If a truck wheel ever runs off the end of a solar row, the truck must sit down on something that stops it and spares the module. Please design that contact piece.

Heights are from the top of the module's aluminium frame. A metal tongue on the truck passes over it with its underside at 8 mm. In that underside is a pocket, 216 by 38 mm with 7 mm corner radii, 2 mm deep. In normal running the piece must clear the frame by at least 5 mm, since tyres squeeze and frames have steps at the gaps.

The truck weighs up to 500 N on the track and may still be moving slowly. The frame can be wet. Sun, rain and coating mist all reach the piece. Sixty a year.

It has to grip, give a little, and never let metal touch the module. Rubber does that, and EPDM stands sun and rain better than natural rubber.

The pocket's floor is 10 mm above the frame. A 4 mm sheet therefore ends at 6 mm: a millimetre more clearance than asked, and 2 mm proud of the tongue, so the rubber lands first. The pocket's rim takes the sideways push, which glue alone would have to carry on a flat face.

The outline follows the pocket with 0.2 mm of play all round, 215.6 by 37.6 mm with 6.8 mm corners, so it drops in without buckling. It is a plain flat shape, cut by laser from sheet and glued in. A worn one can be peeled out and replaced.

The model, in FreeCAD:

```python
"""Skid pad. The fall catch: if a wheel leaves the module, the truck sits down on it, and the other wheel has too little load to push it on.

z = 0 is the pad's underside, 6 above the top of the module's frame. x runs along the row, y inward from about the frame's outer edge.
"""

import FreeCAD as App
import Part
from FreeCAD import Vector

ROLLER_PLATE_Y = (-39, -3)
SKID_X = 110
SKID_REACH = 39
SKID_RIM = 2
SKID_T = 4

play = 0.2
low, high = ROLLER_PLATE_Y[1] + SKID_RIM, SKID_REACH - SKID_RIM
half_x = SKID_X - SKID_RIM - play

pad = Part.makeBox(2 * half_x, high - low - 2 * play, SKID_T, Vector(-half_x, low + play, 0))
corners = [e for e in pad.Edges if e.BoundBox.ZLength > SKID_T / 2]
pad = pad.makeFillet(7 - play, corners)

result = pad
Part.show(result)
```
